- Lower half of a table-top air unit for a therapy glove; it carries the pump, valves and sockets.
- Datum: centre of the underside, z up, front at -y.
- Lid: meets it at z = 40 on a 150 x 154 mm outline with 16 mm corners. The lid's edge has a rebate from 1.2 mm inward, 2.3 mm deep, and bosses for 2.9 mm screws at (±62, ±64).
- Pump: in a soft sleeve 33.9 mm across and 30 mm long, centred at (23, 46, 20), axis along x. Its clamp's feet lie at z = 12.5, with holes at (23, 23.5) and (23, 68.5).
- Three valves on z = 12.5: holes at (-18, 1) and (-2, 25), repeated 24 and 48 mm forward.
- Front, at z = 19.75: M10 socket with 9 mm flats at x = 47, M12 at 18, M8 at -10, upright 12.7 x 19 mm switch at -40.
- Feet: 10 mm, at (±46, ±60).
- The pump needs room air.
- 20,000 a year.

Pump and valves should drop in from above, so this half is a deep tub, injection moulded in ABS with 2.4 mm walls and 1 degree of draft. Only the front openings need a slide.

Eight bosses rise to 12.5 mm with pilots 10 mm deep, which leaves the floor closed. Two thin ribs, hollowed to 33 mm, cradle the pump's 33.9 mm sleeve and squeeze it slightly, so the pump touches only rubber.

Four towers bring the closing screws up from below. Each screw sits at the top of a 6.4 mm well, under 2.4 mm of material, so short screws reach the lid's bosses. A lip 2 mm high and 1.05 mm thick enters the lid's rebate with 0.15 mm of play and lines up the two halves.

The air socket's hole has two flats 9.3 mm apart, so the socket cannot turn when the hose's nut is tightened. Nine slots in the floor let air in; the feet keep them off the table.

CAD program (CadQuery, mm):

```python
"""Bottom shell. Carries pump, solenoids and ports. The screws that close the case sit deep in four towers."""

import math
import cadquery as cq

DRAFT = 1
CASE_W = 150
CASE_D = 154
CASE_R = 16
CASE_EDGE_R = 6
WALL = 2.4
RIM, LIP_H, LIP_PLAY = 40, 2, 0.15
TOWER_D, RECESS_D, BOSS_D, PILOT_D, PILOT_DEPTH, SCREW_HOLE, RIB_T, POST_R = 9.6, 6.4, 5.8, 2.1, 10, 3.2, 1.4, 0.6
TOWERS = [(i * 62, j * 64) for i in (-1, 1) for j in (-1, 1)]
VENT_AT, VENT_L, VENT_W, VENT_PITCH, VENTS = (0, -60), 14, 2, 6, 9
AIR_Z, PORT_Z, PAD_Z = 20, 19.75, 12.5  # axis of pump and solenoids; of the ports; top of the bosses on the floor
PORTS = {"air": (47, 10), "mirror": (18, 12), "jack": (-10, 8)}  # place along the front, thread
SOCKET_FLATS, PORT_PLAY = 9, 0.3  # two flats keep the air socket from turning in the wall
ROCKER_X = -40
ROCKER_CUT = (13, 19.2)
PUMP_X = -26
PUMP_Y = 46
SLEEVE_L = 30
SADDLE_X = 23
SADDLE_SPAN = 45
CRADLE_D = 33
SOLENOID = (32, 15, 13)
SOLENOID_Y = -11
SOLENOID_PITCH = 24
EAR_X = 8


def tub(width, depth, radius, height, edge, inset=0):
    """A drafted block with round corners that stands on z = 0; inset, it is the room inside."""
    outline = cq.Sketch().rect(width - 2 * inset, depth - 2 * inset).vertices().fillet(radius - inset).reset()
    return (
        cq.Workplane("XY")
        .placeSketch(outline)
        .extrude(height - inset, taper=DRAFT)
        .faces(">Z")
        .edges()
        .fillet(edge - inset)
    )


SADDLE_SCREWS = [(SADDLE_X, PUMP_Y + side * SADDLE_SPAN / 2) for side in (-1, 1)]
SOLENOIDS = [(PUMP_X + SOLENOID[0] / 2, SOLENOID_Y + side * SOLENOID_PITCH) for side in (1, 0, -1)]  # pressure, suction, vent
EARS = [(side * EAR_X, side * SOLENOID_PITCH / 2) for side in (-1, 1)]
SOLENOID_SCREWS = [(x + ear_x, y + ear_y) for x, y in SOLENOIDS for ear_x, ear_y in EARS]


def cone(diameter, start, end, draft=DRAFT / 2):
    """A drafted round on the Z axis that has its diameter at start and grows toward end."""
    grown = diameter / 2 + abs(end - start) * math.tan(math.radians(draft))
    return cq.Solid.makeCone(
        diameter / 2, grown, abs(end - start), cq.Vector(0, 0, start), cq.Vector(0, 0, end - start)
    )


def posts(places, diameter, start, end):
    return cq.Compound.makeCompound([cone(diameter, start, end).translate(cq.Vector(x, y, 0)) for x, y in places])


def roots(part, z):
    """The edges where posts and ribs meet the floor."""
    levels = [face for face in part.faces("|Z").vals() if abs(face.Center().z - z) < 0.01]
    level = max(levels, key=lambda face: face.Area())
    return [edge for wire in level.innerWires() for edge in wire.Edges()]


def bottom_room(inset):
    room = tub(CASE_W, CASE_D, CASE_R, RIM, CASE_EDGE_R, inset)
    return room.rotate((0, 0, 0), (1, 0, 0), 180).translate((0, 0, RIM))


def rim_block(inset):
    outline = cq.Sketch().rect(CASE_W - 2 * inset, CASE_D - 2 * inset).vertices().fillet(CASE_R - inset).reset()
    return cq.Workplane("XY", origin=(0, 0, RIM)).placeSketch(outline).extrude(LIP_H)


part = (
    bottom_room(0)
    .union(rim_block(WALL / 2 + LIP_PLAY))
    .cut(bottom_room(WALL))
    .cut(rim_block(WALL))
)

ribs = (
    cq.Workplane("XY", origin=(0, 0, WALL))
    .pushPoints([(SADDLE_X + side * (SLEEVE_L / 2 - 4), PUMP_Y) for side in (-1, 1)])
    .rect(RIB_T, CRADLE_D + 2)
    .extrude(PAD_Z - WALL, taper=DRAFT / 2)
)
cradle = (
    cq.Workplane("YZ", origin=(SADDLE_X - SLEEVE_L / 2, PUMP_Y, AIR_Z))
    .circle(CRADLE_D / 2)
    .extrude(SLEEVE_L)
)
part = (
    part.union(ribs)
    .cut(cradle)
    .union(posts(TOWERS, TOWER_D, RIM, WALL))
    .union(posts(SADDLE_SCREWS + SOLENOID_SCREWS, BOSS_D, PAD_Z, WALL))
)
part = part.newObject(roots(part, WALL)).fillet(POST_R)
part = (
    part.cut(posts(TOWERS, RECESS_D, RIM - WALL, 0))
    .cut(posts(TOWERS, SCREW_HOLE, RIM, RIM - WALL))
    .cut(posts(SADDLE_SCREWS + SOLENOID_SCREWS, PILOT_D, PAD_Z - PILOT_DEPTH, PAD_Z))
)

vents = (
    cq.Workplane("XY", origin=(*VENT_AT, 0))
    .rarray(VENT_PITCH, 1, VENTS, 1)
    .slot2D(VENT_L, VENT_W, 90)
    .extrude(WALL)
)

openings = cq.Sketch()
for x, thread in PORTS.values():
    openings = openings.push([(x, PORT_Z)]).circle((thread + PORT_PLAY) / 2).reset()
flat_x = (SOCKET_FLATS + PORT_PLAY + 2) / 2
openings = (
    openings.push([(PORTS["air"][0] + side * flat_x, PORT_Z) for side in (-1, 1)])
    .rect(2, SOCKET_FLATS, mode="s")
    .reset()
    .push([(ROCKER_X, PORT_Z)])
    .rect(*ROCKER_CUT)
    .reset()
)
front = cq.Workplane("XZ", origin=(0, -CASE_D / 2, 0)).placeSketch(openings).extrude(-2 * WALL)

result = part.cut(vents).cut(front)
```
